Three hinges carry a furnace lid of 36 kg through 70°. This is the half that moves with the lid.

- The pin is 8 mm thick and lies 16 mm behind the lower shell's rear wall, level with the split plane.
- The lid's wall starts in line with that shell wall, 1.5 mm above the split, and leans inward by 12°.
- Behind the lid's skin are three M5 threads at 16 mm pitch, 16 mm up the wall from its rim.
- The fixed half leaves 74 mm between its cheeks. On each side a 1.6 mm washer and the 1 mm flange of a bush share that room.
- The bushes are 10 mm outside and press into this part.
- The worst load is 650 N per hinge, in any direction.
- It must resist rust indoors; 180 a year.

The washers and flanges take 5.2 mm of the 74 mm, so the leaf is 68 mm wide and keeps 0.8 mm of play. It is a channel folded from 3 mm S235: a back on the lid's wall and two cheeks that carry the pin. Two bends replace any welding, and zinc plating keeps rust off.

The eyes are 18 mm across and are reamed in line to 10 mm after bending, so that both bushes run true. Each eye takes 325 N on 2 × 4 × 3 = 24 mm² beside the bore, which is 14 MPa.

The back is 24 mm high and has three 5.5 mm holes at 16 mm pitch. They are plain round holes, so this half sits in one place. The eyes are placed from the leaning back, not from a vertical one, so the pin comes out level with the split once the leaf is screwed to the 12° wall.

The part in CadQuery (millimetres):

```python
"""Hinge leaf, built about its pin, which lies along x on the split plane. Its back is drawn upright and toward -y; on the lid the whole leaf is turned 12 degrees about the pin, its top toward -y."""

from math import atan2, cos, degrees, hypot, radians, sin
import cadquery as cq

HEAVY = 3.0  # thickness of the sheet
SIDES = (-1, 1)
CLEAR = {3: 3.4, 4: 4.5, 5: 5.5, 6: 6.6, 8: 9, 14: 14.5, 16: 17.5}  # clearance holes
SEAM = 1.5  # each rim from the split plane
LID_LEAN = 12
HINGE_OUT = 16
HINGE_W = 80
HINGE_EYE = 9
BUSH_D, BUSH_FLANGE, HINGE_WASHER = 10, 1, 1.6
LEAF_W = HINGE_W - 2 * (HEAVY + BUSH_FLANGE + HINGE_WASHER + 0.4)
HINGE_SCREW_X, LEAF_SCREW_UP, LEAF_H = 16, 16, 24
LEAF_SCREW_X = (-HINGE_SCREW_X, 0, HINGE_SCREW_X)


def polar(r, angle, centre=(0, 0)):
    return (centre[0] + r * cos(radians(angle)), centre[1] + r * sin(radians(angle)))


def swung(point, angle):
    """A point turned about the origin."""
    return polar(hypot(*point), degrees(atan2(point[1], point[0])) + angle)


def channel(width, height, t, length):
    """A U that stands on its back, with inside radius t."""
    outer = cq.Workplane("XY").box(width, height, length, centered=(True, False, False))
    inner = (
        cq.Workplane("XY", origin=(0, t, 0))
        .box(width - 2 * t, height - t, length, centered=(True, False, False))
    )
    return outer.edges("|Z and <Y").fillet(2 * t).cut(inner.edges("|Z and <Y").fillet(t))


LEAF_BACK, LEAF_RIM = swung((-HINGE_OUT, SEAM), -LID_LEAN)
LEAF_SPAN = [LEAF_RIM + LEAF_SCREW_UP + s * LEAF_H / 2 for s in SIDES]
LEAF_CHEEK = [(LEAF_BACK + 2 * HEAVY, LEAF_SPAN[1]), (LEAF_BACK + 2 * HEAVY, LEAF_SPAN[0]), (-HINGE_EYE, 0), (HINGE_EYE, 0), (HINGE_EYE, LEAF_SPAN[1])]
screws = [(x, LEAF_RIM + LEAF_SCREW_UP) for x in LEAF_SCREW_X]

half = channel(LEAF_W, 2 * HEAVY + 1, HEAVY, LEAF_H).translate((0, LEAF_BACK, LEAF_SPAN[0]))
for x in (-LEAF_W / 2, LEAF_W / 2 - HEAVY):
    plane = cq.Workplane("YZ", origin=(x, 0, 0))
    cheek = plane.polyline(LEAF_CHEEK).close().extrude(HEAVY)
    eye = plane.circle(HINGE_EYE).extrude(HEAVY)
    half = half.union(cheek.union(eye))

half = half.cut(cq.Workplane("YZ").circle(BUSH_D / 2).extrude(LEAF_W, both=True))
half = half.cut(
    cq.Workplane("XZ").pushPoints(screws).circle(CLEAR[5] / 2).extrude(HINGE_OUT + HEAVY)
)

result = half
```
